Between a motor's rear shield and its encoder cover, water jets and dust must be kept out at about 85 °C. The cover's rim, 1.8 mm thick, stands 1.5 mm above the flat shield and, seen from the shaft's axis, follows a cross 42 mm long both ways with arms 31.2 wide, plus a hood 23.4 wide that reaches y = 28; the hood's mouth is shut by a rubber plug that also needs a seat from y = 23.4 outwards. Four feet of 4.7 mm at (12.2, 17.5) and its quarter turns carry the cover down to the metal, a 35 mm encoder body fills the middle, and at y = 20.6 two rails inside the hood leave 17.4 mm between them; the part must stay put while the cover is lowered over it, and 50,000 are needed yearly.

The feet fix the gap at 1.5 mm, so a 2 mm thickness gives a squeeze of 25 % however hard the screws are turned. NBR suits the heat.

The outline is the cover's whole footprint with the hood, so rim and rubber plug seal on one piece with no joint. The middle is open at 35 mm, the encoder's own size, so that the encoder holds the gasket on the axis; at 35.4 it could shift by 0.2. Holes of 4.8 mm pass the feet and leave 1.4 mm of rubber towards that opening.

A lip 17.3 mm long, 0.9 thick and 2.5 high rises between the two rails, to keep the gasket in place as the cover comes down. The feet reach the rubber with the rim 3.5 mm above the shield. A lip 1.2 high would meet the rails only at 3.2, and at 17 long its play of 0.2 mm at each end would be more than the 0.05 round the feet, so a foot could land on rubber. This one meets the rails at 4.5, with its top corners rounded by 0.5 to lead them on, and has 0.05 at each end, so the rails turn the gasket true before the feet arrive. They guide the cover only across the hood; the other ways it is eased until its feet drop into the holes, and the encoder keeps the gasket from following. The lip rules out cutting from sheet, so the part is pressed in a shut mould that parts at its flat back.

The part in build123d (millimetres):

```python
"""Cover gasket."""

from functools import cache
from math import cos, radians, sin
from build123d import *

ENCODER_D = 35
COVER_HALF = 21
COVER_ARM = 15.6
COVER_WALL = 1.8
COVER_CORNER_R = 3
COVER_NOTCH_R = 2
HOOD_HALF = 11.7
HOOD_FOOT = 28
COVER_SCREW_FAR, COVER_SCREW_NEAR = 17.5, 12.2
RAIL_Y = 25
RAIL_H = 1.2
RAIL_PITCH = 2.2
GASKET_T = 2
GASKET_LIP_H = 2.5  # meets the rails 1 mm before the cover's feet reach the rubber
GASKET_LIP_T = 0.9
STOP_HOLE_D = 4.8


def turn(point, angle):
    """A point, with whatever follows its x and y, turned about Z."""
    c, s = cos(radians(angle)), sin(radians(angle))
    return (point[0] * c - point[1] * s, point[0] * s + point[1] * c, *point[2:])


def pinwheel(*points):
    return [turn(p, 90 * k) for k in range(4) for p in points]


COVER_SCREWS = pinwheel((COVER_SCREW_NEAR, COVER_SCREW_FAR))


def outline(corners):
    """A closed outline through corners (x, y) or (x, y, radius)."""
    with BuildSketch() as sketch:
        Polygon(*[c[:2] for c in corners], align=None)
        for x, y, *radius in corners:
            if radius and radius[0] > 0:
                fillet(sketch.vertices().sort_by_distance((x, y, 0))[0], radius[0])
    return sketch.sketch


def cross_corners(inset=0.0):
    """The cover's outline: a square with its corners notched out."""
    half, arm, outer, inner = COVER_HALF - inset, COVER_ARM - inset, COVER_CORNER_R - inset, COVER_NOTCH_R + inset
    return pinwheel((half, arm, outer), (arm, arm, inner), (arm, half, outer))


def land_corners(inset=0.0):
    """The footprint of the cover with its hood."""
    cross, half, side, foot = cross_corners(inset), COVER_HALF - inset, HOOD_HALF - inset, HOOD_FOOT - inset
    return [*cross[:3], (side, half, 0.85 + inset), (side, foot, 0.5 - inset), (-side, foot, 0.5 - inset), (-side, half, 0.85 + inset), *cross[3:]]


@cache
def make_cover_gasket():  # the lip stands between the two rails in the hood
    with BuildPart() as gasket:
        with BuildSketch():
            add(outline(land_corners()))
            Circle(ENCODER_D / 2, mode=Mode.SUBTRACT)  # the encoder centres the gasket
            with Locations(*COVER_SCREWS):
                Circle(STOP_HOLE_D / 2, mode=Mode.SUBTRACT)
        extrude(amount=GASKET_T)
        with BuildSketch(Plane.XY.offset(GASKET_T)):
            with Locations((0, RAIL_Y - 2 * RAIL_PITCH)):
                Rectangle(2 * (HOOD_HALF - COVER_WALL - RAIL_H - 0.05), GASKET_LIP_T)
        extrude(amount=GASKET_LIP_H)
        # Rounded top corners lead the rails on to the lip's ends
        fillet(gasket.faces().sort_by(Axis.Z)[-1].edges().filter_by(Axis.Y), 0.5)
    return gasket.part


result = make_cover_gasket()
```
